Left half of the case for a switch's snap mechanism, beside the last pole; 20,000 a year. It is 18.5 mm from seam to pole. Sizes in mm: depth from back plate / height from shaft, alike above and below.

- Right half: four 3.5 mm screws, at 11.5/32 and 42/46.5
- Driver: hub 15.4 at 36/0, turning in this half. Two horns, radius 17, from 5 to 15.8 off the seam, span 132.4°. They must stop after 72°, centred on the back, against 28 N m
- Frame plates: 2 thick, 22 wide, 110.3 high, backs at depths 53 and 72
- M5 clamp rods, nuts inside: 52.5/36
- Pole: 6 mm spigots at 36/27; feet reach 5 into the case, to depth 3.7, heights 40.7 to 52.3
- Handle socket: 20 mm, through the front at height 0
- Auxiliary contacts: hook on in front, at 45.5 to 54 and 19 to 31.5 above; levers enter at 38.3
- Auxiliary slide, above only: 2 thick, back at depth 74.1; its stem, 17.6 wide, rises 3 between the front plate's ribs. Its 3.5 mm spring stands on the seam, at heights 45.5 to 55.5
- Main springs: 16 mm, between the frame plates at depth 63.5, leaning up to 12.5° to either side

The driver's blow sets the hardest demand. At a mean radius of 13 mm, 28 N m is about 2.1 kN. Each stop overlaps a horn by 8.8 mm along the shaft and some 6.7 mm radially, so the pressure on its face is 2100 / 59 = 36 MPa. Bending at its foot is worse. The foot is 10 mm long and 5.2 mm thick, and the blow lands 4.6 mm above it: without the rim the foot would see 2100 × 4.6 / (10 × 5.2² / 6) = 215 MPa, and PA6-GF30 V0 bears some 140 MPa dry and less when moist. A 2.5 mm rim round the horns ties both stops together, so the wall does not take the blow alone, but the rim's share is not worked out. The stops' strength is therefore unproven: each must hold 28 N m in a moulded half that has taken up moisture, before the switch is released. Their life still needs an endurance test.

PA6-GF30 V0 is tough and insulates. The half is injection-moulded with 2.5 mm walls and parted at the seam.

- A 15.6 mm bore carries the driver's hub.
- Slotted ribs hold the frame plates' edges.
- Hexagonal pockets, 8.4 mm across flats, keep the M5 nuts from turning while the rods are screwed in.
- The back corners are set in by 3.8 mm for the pole's feet.

A slide forms the front openings for the auxiliary contacts, which the sideways mould could not release.

The model, in build123d:

```python
"""Case left."""

from functools import cache
from math import cos, radians, sin, tan
from build123d import *

WALL, DRAFT, COVE = 2.5, 1, 1
SHOULDER = 41
SHAFT_X = 36
ROD_X = 52.5
ROD_Y = 36
ROD_D = 5
SPIGOT_Y, SPIGOT_D = 27, 6
FIXING_T = 3.5
NUTS = {5: (8, 4.7), 8: (13, 6.8)}  # ISO 4032: across flats, height
TO_CENTRE, OVER_CENTRE = 62, 10  # past its dead centre the contact springs hold the crank on the ON stop
THROW = TO_CENTRE + OVER_CENTRE
CASE_SIDE, CASE_TOP, CASE_FACE = 18.5, 58, 79
SLIDE_TO = 96  # the pins that core the case's front reach this far
CASE_SCREWS = [(11.5, 32), (11.5, -32), (42, 46.5), (42, -46.5)]
FLANGE_D = 20
LEDGE_FACE, LEDGE_SIDE, LEDGE_YS = 87, 16, (45.5, 54)  # the upper ledge for auxiliary contacts
SILL_FACE, SILL_YS = 85, (19, 31.5)  # the lower one
CATCH_X, CATCH_W, CATCH_TOP, HOOK_W, HOOK_TIP = 9.9, 8.6, 52, 4, 49.3  # a hook hangs in each of the ledge's two openings
TURN = 90
WHEEL_TEETH = 16
PINION_TEETH = 12
RATIO = WHEEL_TEETH / PINION_TEETH
FREE_PLAY, DOG_PLAY = TURN * RATIO - THROW, 0.2
AUX_COIL_D = 3.5
AUX_SPRING_L = 10
AUX_SEAT = CASE_TOP - WALL - AUX_SPRING_L
DOG = 24
DOG_ROOT = 9.5
HORN = 30
DRIVER_R = 17
DRIVER_HUB = 15.4
DRIVER_Z = 5
RIM_GAP = 0.8
PLATE_T = 2
PLATE_W = 22
PLATE_END = 55.15
PLATE_XS = (53, 72)
RIB_YS = 24, CASE_TOP - WALL - 2
TOGGLE_X = 63.5
SEAT_Y = 43
MAIN_COIL_D = 16
AUX_Z = PLATE_XS[1] + PLATE_T + 0.1
UP = (Align.CENTER, Align.CENTER, Align.MIN)
FACING = Plane((0, 0, 0), x_dir=(0, 0, -1), z_dir=(1, 0, 0))  # the front-facing frame, within the frame on its side


def span(x0, x1, y0, y1, mode=Mode.ADD):
    """A rectangle between four sizes."""
    Polygon((x0, y0), (x1, y0), (x1, y1), (x0, y1), align=None, mode=mode)


def twin(x0, x1, y0, y1, mode=Mode.ADD):
    """The same, above and below the middle."""
    span(x0, x1, y0, y1, mode)
    span(x0, x1, -y1, -y0, mode)


def both(x, y):
    return Locations((x, y), (x, -y))


def polar(r, angle):
    return r * cos(radians(angle)), r * sin(radians(angle))


def sector(r0, r1, a0, a1, mode=Mode.ADD):
    """Part of a ring, between two angles."""
    corners = polar(r1, a1), polar(r0, a1), polar(r0, a0), polar(r1, a0)
    rim = Edge.make_three_point_arc(corners[-1], polar(r1, (a0 + a1) / 2), corners[0])
    add(Face(Wire([rim, *map(Edge.make_line, corners, corners[1:])])), mode=mode)


def flare(amount, lean=DRAFT, mode=Mode.ADD):
    """Extrudes the last sketch along Z so that it widens: a rib seen from its crest, a pocket from its floor."""
    for block in extrude(amount=amount, mode=Mode.PRIVATE).solids():
        crest = block.faces().filter_by(Plane.XY).sort_by(Axis.Z)[0 if amount > 0 else -1]
        sides = block.faces().filter_by(lambda f: abs(f.normal_at().Z) < 0.5)
        add(block.draft(sides, Plane(crest.center(), z_dir=(0, 0, amount)), -lean), mode=mode)


def post(d, z0, z1, lean=DRAFT, mode=Mode.ADD):
    """A round boss or cored hole that has the diameter d at z0 and narrows toward z1."""
    with Locations(Plane((0, 0, z0), z_dir=(0, 0, z1 - z0))):
        Cone(d / 2, d / 2 - abs(z1 - z0) * tan(radians(lean)), abs(z1 - z0), align=UP, mode=mode)


def holder(inset):
    """The ledges on the case that take auxiliary contacts."""
    span(CASE_FACE - 4, LEDGE_FACE - inset, LEDGE_YS[0] + inset, LEDGE_YS[1] - inset)
    span(CASE_FACE - 4, SILL_FACE - inset, SILL_YS[0] + inset, SILL_YS[1] - inset * 0.6)


@cache
def case_body():
    """The outside of a left case half, solid."""
    with BuildPart() as body:
        with BuildSketch() as outline:
            span(0, CASE_FACE, -CASE_TOP, CASE_TOP)
            fillet(outline.vertices(), 1.2)
        extrude(amount=CASE_SIDE, taper=DRAFT)
        with BuildSketch():
            holder(0)
        extrude(amount=LEDGE_SIDE, taper=DRAFT)
        with BuildSketch():  # the upper ledge ends in an ear
            span(LEDGE_FACE - WALL, LEDGE_FACE, LEDGE_YS[1] - 4, LEDGE_YS[1])
        extrude(amount=CASE_SIDE - 1, taper=DRAFT)
        with BuildSketch():
            span(CASE_FACE - 4, LEDGE_FACE, LEDGE_YS[0], CASE_TOP)
        extrude(amount=5, taper=DRAFT)
        with BuildSketch():
            span(CASE_FACE - 4, SILL_FACE, SILL_YS[0] - 3, SILL_YS[0] + 1)
        extrude(amount=7.5, taper=DRAFT)
        with BuildSketch():
            span(37.2, 38, CASE_TOP - 0.6, CASE_TOP + 1)
        extrude(amount=CASE_SIDE, taper=-DRAFT, mode=Mode.SUBTRACT)
    return body.part


def case_slots():
    """Openings in the front for the levers and catches of auxiliary contacts."""
    through, notch = CASE_FACE - WALL - 0.6, SILL_FACE - WALL - 0.5
    with BuildPart() as slots:
        with BuildSketch(FACING.offset(through)):
            with Locations((-7.7, 38.3), (-12.5, 38.3)):
                RectangleRounded(3.4, 10.6, 1)
            with Locations((-CATCH_X, 0)):
                span(-CATCH_W / 2, CATCH_W / 2, LEDGE_YS[0] - 0.3, CATCH_TOP)
                span(-HOOK_W / 2, HOOK_W / 2, HOOK_TIP, CATCH_TOP, Mode.SUBTRACT)
        extrude(amount=SLIDE_TO - through, taper=-DRAFT)
        with BuildSketch(FACING.offset(notch)):
            span(-13, -8.8, SILL_YS[1] - 2.6, SILL_YS[1] + 0.5)
        extrude(amount=SLIDE_TO - notch, taper=-DRAFT)
    return slots.part


@cache
def case_shell():
    """What both halves share."""
    inner = CASE_TOP - WALL
    with BuildPart() as room:
        with BuildSketch():
            span(WALL, CASE_FACE - WALL, -inner, inner)
            twin(0, FIXING_T + 0.5 + WALL, SHOULDER - 3.5, inner, Mode.SUBTRACT)  # corners beside the last pole's feet
        extrude(amount=CASE_SIDE - WALL, taper=DRAFT)
        fillet(room.edges().group_by(Axis.Z)[-1], COVE)
    with BuildPart() as shell:
        add(case_body())
        add(room.part, mode=Mode.SUBTRACT)
        with BuildSketch():
            holder(WALL)
            span(SILL_FACE - 1, SILL_FACE + 1, 23.5, 26)
        extrude(amount=LEDGE_SIDE - 2.2, taper=DRAFT, mode=Mode.SUBTRACT)
        with BuildSketch():  # seat of the auxiliary slide's spring
            span(AUX_Z, AUX_Z + AUX_COIL_D + 0.2, AUX_SEAT - 0.5, inner)
        extrude(amount=AUX_COIL_D / 2 + 0.2, taper=DRAFT, mode=Mode.SUBTRACT)
        with BuildSketch():  # field of the dial
            span(CASE_FACE - 0.4, CASE_FACE + 1, -25.5, 10)
        extrude(amount=CASE_SIDE - 1.5, taper=DRAFT, mode=Mode.SUBTRACT)
        with BuildSketch():
            span(CASE_FACE - 4, LEDGE_FACE - WALL, 50, inner - 0.6)
            for x in (27, 36):  # dimples in the top
                span(x - 1.8, x + 1.8, CASE_TOP - 0.8, CASE_TOP + 1)
        extrude(amount=WALL, taper=DRAFT, mode=Mode.SUBTRACT)
        with BuildSketch(Plane.XY.offset(PLATE_W / 2 - 2)):  # slotted ribs for the frame plates
            for x, lip in zip(PLATE_XS, (2, 3)):  # the front ones run into the wall
                for y in RIB_YS:
                    twin(x - 2, x + PLATE_T + lip, y, y + WALL)
        flare(CASE_SIDE - PLATE_W / 2 + 0.5)
        lips = shell.edges().filter_by(Axis.Y).filter_by(lambda e: abs(e.center().X - TOGGLE_X) < MAIN_COIL_D / 2 and abs(e.center().Y) < SEAT_Y)
        chamfer(lips.group_by(Axis.Z)[0], 1.2)  # clear of the main springs
        with BuildSketch(Plane.XY.offset(PLATE_W / 2 + 0.1)):
            for x in PLATE_XS:
                span(x - 0.1, x + PLATE_T + 0.1, -PLATE_END - 0.1, PLATE_END + 0.1)
        extrude(amount=-2.5, mode=Mode.SUBTRACT)
        with Locations(FACING), Locations((0, 0, CASE_FACE)):
            Hole(FLANGE_D / 2 + 0.2, WALL + 1)
        add(case_slots(), mode=Mode.SUBTRACT)
    return shell.part


stop = 180 + THROW / 2 + (DOG + FREE_PLAY) / 2 + DOG_PLAY + HORN
with BuildPart() as half:
    add(case_shell())
    with Locations(*CASE_SCREWS):
        post(7.4, 0, CASE_SIDE - 2, -DRAFT)
        post(2.9, 0, CASE_SIDE - WALL, DRAFT / 2, Mode.SUBTRACT)
    with BuildSketch(Plane.XY.offset(PLATE_W / 2 + 0.6)):  # pockets of the tie rods' nuts
        with both(ROD_X, ROD_Y):
            RegularPolygon(NUTS[5][0] / 2 + 1.8, 6, major_radius=False)
            RegularPolygon(NUTS[5][0] / 2 + 0.2, 6, major_radius=False, mode=Mode.SUBTRACT)
    flare(5)
    with BuildSketch(Plane((SHAFT_X, 0, DRIVER_Z + 2))):  # the driver's OFF and ON stops; a rim round its horns ties them against the blow
        sector(1, DRIVER_R + RIM_GAP + WALL, 180, stop + 20)
        Circle(DRIVER_R + RIM_GAP, mode=Mode.SUBTRACT)
        sector(DOG_ROOT, DRIVER_R + WALL, stop, stop + 20)
        mirror(about=Plane.XZ)
    flare(CASE_SIDE - DRIVER_Z - 4, 0.6)
    fillet(half.edges(Select.NEW).filter_by(lambda e: e.length > DRIVER_R), RIM_GAP)
    with Locations((SHAFT_X, 0)):
        Hole(DRIVER_HUB / 2 + 0.1)
    with both(ROD_X, ROD_Y):
        Hole(ROD_D / 2 + 0.25)
    with both(SHAFT_X, SPIGOT_Y):
        post(SPIGOT_D + 0.2, CASE_SIDE, CASE_SIDE - 1.4, 5, Mode.SUBTRACT)
    with BuildSketch():  # window in the top
        span(10, 22, CASE_TOP - WALL - 1, CASE_TOP + 1)
    extrude(amount=2, taper=DRAFT, mode=Mode.SUBTRACT)
    with BuildSketch():  # the back corners are set in for the last pole's feet
        twin(-1, FIXING_T + 0.3, SHOULDER - 1, CASE_TOP + 1)
    extrude(amount=CASE_SIDE, taper=-DRAFT, mode=Mode.SUBTRACT)

result = half.part
```
